The lower hip of a rover's leg turns on a spindle between two bearings. The inner one sits in a yoke. This part reaches over the leg's head and holds the outer one. Eight a year.

Heights are from the hip axis, distances outward from the yoke's face.

- Outer bearing: 15 mm outside, 4 mm wide, at 21.5 to 25.5 mm. Up to 200 N radially. Its inner ring must turn freely.
- A turning screw head, 5.5 mm across, stands at 25.5 to 28.5 mm.
- Two 3 mm dowels stand 5 mm out of the yoke, 17.5 mm high and 9 mm to either side.
- Side plates, 26 mm apart, each take two 2.9 mm screws 25 mm out, at heights of 17.5 and −14 mm.
- The leg's head, with a radius of 12 mm about the axis, swings between 1 and 20.7 mm out.
- It goes on last, from outside.

An L shape follows from the order of assembly: the leg is already on its spindle, so the part must slide over it from outside. The roof starts 14 mm above the axis, 2 mm clear of the leg's head. It is 7 mm thick and ends on the yoke's face.

The two bearings must share one axis. I print the body in PA12 powder, then cut bearing seat and dowel holes in one set-up, so the dowels carry the yoke's alignment across. The seat is 0.04 mm under size, with a relief behind the inner ring and a 6.5 mm hole for the screw head.

The 200 N must not hang on the dowels alone. The front wall is as wide as the gap between the side plates, 26 mm, and reaches 17 mm below the axis, so each plate holds it above and below the bearing.

A crossed panel, sunk 1.2 mm, and a 14 x 10 mm opening in the roof save weight.

The model, in FreeCAD:

```python
"""Hip cap. Reaches over the leg to the yoke's dowels, and holds the sagittal hip's outer bearing behind a crossed panel.
The origin is on the hip axis, on the front wall's inner face, 21.5 mm out from the yoke's face; y is the height, z points outward. CAP_Z and YOKE_Z count from the rover's centre plane, with the leg plumb."""

import math
import FreeCAD as App
import Part
from FreeCAD import Vector

PILOT = 2.3
LEAD_IN = 0.4
PRESS = 0.04  # a nylon seat is this much under its bearing
SERVO_BOSS_D, SERVO_BOSS_H = 13, 2
PIVOT_D = 15
PIVOT_W = 4
PIVOT_SEAT, PIVOT_LIP_D, PIVOT_RELIEF = PIVOT_D - PRESS, SERVO_BOSS_D + 0.05, 0.6
SPINDLE_HEAD_CLEAR = 6.5
NECK_Z, NECK_L = SERVO_BOSS_H + 0.5, PIVOT_W + 1  # the neck starts so far above the servo's case
SAGITTAL_FLANGE_T = 4
SERVO_SINK = NECK_Z + PIVOT_W  # the servo's top, behind the face that holds the inner bearing
INNER_Z = 96
SERVO_Z = INNER_Z - SAGITTAL_FLANGE_T - NECK_L - NECK_Z
YOKE_Z = SERVO_Z + SERVO_SINK
CAP_Z, CAP_T, CAP_ROOF, CAP_DOWN = 112.5, 7, (14, 21), 17
CAP_SCREWS = [(y, CAP_Z + CAP_T / 2) for y in (sum(CAP_ROOF) / 2, 3 - CAP_DOWN)]  # height, station
CAP_DOWELS, CAP_DOWEL_L, CAP_DOWEL_IN = [(x, sum(CAP_ROOF) / 2) for x in (-9, 9)], 10, 5  # they line the cap's bearing up with the yoke's
HIP_W = 26
DOWEL_D = 3


def bore(shape, points, way, diameter, depth, lead_in=0):
    """Holes that enter at the points and run the given way, with a chamfer at the mouth."""
    for point in points:
        shape = shape.cut(Part.makeCylinder(diameter / 2, depth, point, way))
        if lead_in:
            shape = shape.cut(Part.makeCone(diameter / 2 + lead_in, diameter / 2, lead_in, point, way))
    return shape


def outer_seats(shape, points, way):
    """A hip's outer bearing, room for its inner ring, and a hole for the head of the spindle's screw."""
    shape = bore(shape, points, way, PIVOT_SEAT, PIVOT_W, LEAD_IN)
    shape = bore(shape, points, way, PIVOT_LIP_D, PIVOT_W + PIVOT_RELIEF)
    return bore(shape, points, way, SPINDLE_HEAD_CLEAR, 2 * PIVOT_W)


under, over = CAP_ROOF
reach, panel_w, panel_h, panel_depth = CAP_Z - YOKE_Z, 8, 11, 1.2

cap = Part.makeBox(HIP_W, over + CAP_DOWN, CAP_T, Vector(-HIP_W / 2, -CAP_DOWN, 0))
roof = Part.makeBox(HIP_W, over - under, reach, Vector(-HIP_W / 2, under, -reach))
cap = cap.fuse(roof).removeSplitter()

# the panel's cross runs into its corners
floor_z = CAP_T - panel_depth
panel = Part.makeBox(2 * panel_w, 2 * panel_h, panel_depth, Vector(-panel_w, -panel_h, floor_z))
for side in (-1, 1):
    bar = Part.makeBox(3 * panel_h, 2, panel_depth, Vector(-1.5 * panel_h, -1, floor_z))
    angle = side * math.degrees(math.atan2(panel_h, panel_w))
    panel = panel.cut(bar.rotated(Vector(0, 0, 0), Vector(0, 0, 1), angle))
panel = panel.cut(Part.makeCylinder((SPINDLE_HEAD_CLEAR + 2.5) / 2, panel_depth, Vector(0, 0, floor_z)))
cap = cap.cut(panel)

cap = cap.cut(Part.makeBox(14, over - under, 10, Vector(-7, under, -8.5 - 5)))
cap = bore(cap, [Vector(HIP_W / 2, y, z - CAP_Z) for y, z in CAP_SCREWS], Vector(-1, 0, 0), PILOT, HIP_W)
cap = bore(cap, [Vector(x, y, -reach) for x, y in CAP_DOWELS], Vector(0, 0, 1), DOWEL_D, CAP_DOWEL_L - CAP_DOWEL_IN + 1.5, LEAD_IN)
cap = outer_seats(cap, [Vector(0, 0, 0)], Vector(0, 0, 1))

result = cap.removeSplitter()
Part.show(result)
```
